Needed: 20,000 a year of the part that closes the top of a submersible pump's oil-filled motor. Heights are from the shell's upper end, where it rests.
- Shell: 78 mm bore, 79 mm above −24. M4 screws at −13.5, at 0, 120 and 240°.
- Bearing 6202, free to slide: −36 to −25, under a 1.5 mm wave washer.
- Face seal: 26 mm seat from −6 to 0, above a 25 mm head that turns with the 14 mm shaft. Its faces meet at −6 and must run in oil.
- Lip seal: 24 mm, from 3 to 9.
- Pump bracket: 32 mm bore from height 4 up, over a 0.8 mm cap. Four M6 studs at 29 mm radius, at 45° and every 90°. The motor hangs here, 165 N with the shaft's thrust.
- Cable: 6.5 mm, at 29 mm radius, 180°, with an 11 × 8 mm rubber bush and M12 × 1 nut.
- M5 oil plug: 21.5 mm radius, 90°.
- M4 earth screw: underneath, 29 mm radius, 270°.
- Water outside, 20 m deep.

Bearing, seals, cable and pump all meet in this part, so it is one thick body with many threads. I sand-cast it in iron, turn it from both ends and coat it.

The O-ring groove has a 74 mm root. In the 78 mm bore it squeezes a 2.5 mm cord to 2 mm, or 20%. It lies below the shell screws, so their holes stay outside the oil space.

The bearing pocket is 35.02 mm across, to let the bearing slide, and 12.5 mm deep to include the wave washer. Trapped air would leave the face seal dry. A 40 mm gallery therefore has its roof 1 mm above the sealing faces, and the 4.2 mm oil way under the plug breaks into it.

A 3 mm web separates the two seals. The cable's pocket is 17.5 mm deep, with thread in its first 10 mm for the nut. A 31.9 mm register centres the pump.

The part in OpenSCAD (millimetres):

```openscad
// Upper housing. The oil way breaks into a gallery whose roof is above the seal's faces, so that the seal chamber vents and floods.
// z = 0 is the housing's underside, 36 mm below the shell's upper end.
// MOUTH_Z, SHELL_SCREW_Z, MOTOR_TOP, UPPER_Z and SEAL_Z count from the shell's foot instead.

$fn = 96;
eps = 0.01;

SHELL_R = 40;
SHELL_T = 1;
SHELL_L = 394;
SHELL_BORE_R = SHELL_R - SHELL_T;
MOUTH_Z = 370;
MOUTH_STEP = 0.5;
SHELL_SCREW_Z = 380.5;
SHELL_SCREW_ANGLES = [0, 120, 240];
MOTOR_TOP = 398;
CAP_T = 0.8;
BEARING_D = 35;
BEARING_W = 11;
WAVE_H = 1.5;  // working height of the wave washer
SEAT_D = 26;
SEAT_H = 6;
LIP_SEAL_D = 24;
LIP_SEAL_H = 6;
UPPER_Z = 358;
REGISTER_D = 32;
REGISTER_H = 5;
BOLT_R = 29;
STUD_ANGLES = [45, 135, 225, 315];
STUD_THREAD = 11.5;
CABLE_ANGLE = 180;
FILL_ANGLE = 90;
FILL_R = 21.5;
FILL_THREAD = 8.2;
GALLERY_R = 20;
GALLERY_Z = [27, 31];
EARTH_ANGLE = 270;
TAP_DEPTH = 9.2;
GLAND_D = 11;
GLAND_DEPTH = 17.5;
CABLE_WAY = 7;
GLAND_M = 12;
GLAND_THREAD = 10;
O_RING_Z = 6;
O_RING_GROOVE = 3.4;
O_RING_R = 37;
MOUTH_PLAY = 0.15;
UPPER_H = MOTOR_TOP - CAP_T - UPPER_Z;
SEAL_Z = UPPER_Z + 30;
HOUSING_R = SHELL_BORE_R - 0.05;
BEARING_SEAT_R = BEARING_D / 2 + 0.01;

function polar(r, angle, z = 0) = [r * cos(angle), r * sin(angle), z];

// A place on a round wall, its z pointing outward.
module radial(r, angle, z) {
    rotate([0, 0, angle]) translate([r, 0, z]) rotate([0, 90, 0]) children();
}

module ring(bore, outside, height) {
    difference() {
        cylinder(d = outside, h = height);
        translate([0, 0, -eps]) cylinder(d = bore, h = height + 2 * eps);
    }
}

// The room of a blind tapped hole, down from z = 0.
module tapped(d, pitch, depth) {
    core = (d - pitch) / 2;
    floor_z = depth + 2 * pitch;
    rotate_extrude()
        polygon([[0, 1], [d / 2, 1], [d / 2, -depth], [core, -depth],
                 [core, -floor_z], [0, -floor_z - 0.6 * core]]);
}

// A hole through the housing, down from z = 0, with a wider top.
module counter_bore_hole(r, bore_r, bore_depth) {
    translate([0, 0, -UPPER_H - eps]) cylinder(r = r, h = UPPER_H + 2 * eps);
    translate([0, 0, -bore_depth]) cylinder(r = bore_r, h = bore_depth + eps);
}

// Half section of the upper housing: up the outside, then down the bore.
module upper_outline() {
    low = HOUSING_R;
    high = SHELL_BORE_R + MOUTH_STEP - MOUTH_PLAY;
    flange = SHELL_R + MOUTH_STEP;
    step = MOUTH_Z + 1 - UPPER_Z;
    neck = SHELL_L - UPPER_Z;
    top = MOTOR_TOP + REGISTER_H - UPPER_Z;
    face = SEAL_Z - UPPER_Z;
    seat = BEARING_SEAT_R;
    register = REGISTER_D / 2 - 0.05;
    lip = LIP_SEAL_D / 2;
    polygon([
        // outside below the flange
        [low - 0.6, 0], [low, 1.5], [low, step], [high, step + 0.5], [high, neck], [flange, neck],
        // outside above it
        [flange, UPPER_H - 1], [flange - 1, UPPER_H], [register, UPPER_H],
        [register, top - 0.5], [register - 0.5, top],
        // water side of the bore
        [lip + 0.5, top], [lip, top - 0.5], [lip, top - LIP_SEAL_H], [8, top - LIP_SEAL_H],
        // oil side of the bore
        [8, face + SEAT_H], [SEAT_D / 2, face + SEAT_H], [SEAT_D / 2, GALLERY_Z[1] + 1.2],
        [SEAT_D / 2 + 0.5, GALLERY_Z[1] + 0.3], [15, GALLERY_Z[1]], [15, BEARING_W + WAVE_H],
        [seat, BEARING_W + WAVE_H], [seat, 0.5], [seat + 0.5, 0]
    ]);
}

module earth_place() {
    translate(polar(BOLT_R, EARTH_ANGLE)) rotate([180, 0, 0]) children();
}

difference() {
    rotate_extrude($fn = 192) upper_outline();

    translate([0, 0, O_RING_Z - O_RING_GROOVE / 2])
        ring(2 * O_RING_R, 2 * SHELL_R, O_RING_GROOVE, $fn = 192);

    for (a = STUD_ANGLES)
        translate(polar(BOLT_R, a, UPPER_H)) tapped(6, 1, STUD_THREAD);

    for (a = SHELL_SCREW_ANGLES)
        radial(SHELL_BORE_R + MOUTH_STEP, a, SHELL_SCREW_Z - UPPER_Z) tapped(4, 0.7, TAP_DEPTH);

    earth_place() tapped(4, 0.7, TAP_DEPTH);

    translate(polar(BOLT_R, CABLE_ANGLE, UPPER_H)) {
        counter_bore_hole(CABLE_WAY / 2, GLAND_D / 2, GLAND_DEPTH);
        translate([0, 0, -GLAND_THREAD]) cylinder(d = GLAND_M, h = GLAND_THREAD + eps);  // M12 x 1
    }

    translate([0, 0, GALLERY_Z[0]])
        cylinder(r = GALLERY_R, h = GALLERY_Z[1] - GALLERY_Z[0]);

    // The thread's floor is level with the gallery's roof and opens into it.
    translate(polar(FILL_R, FILL_ANGLE, UPPER_H))
        counter_bore_hole(2.1, 2.5, FILL_THREAD + eps);  // M5
}
```
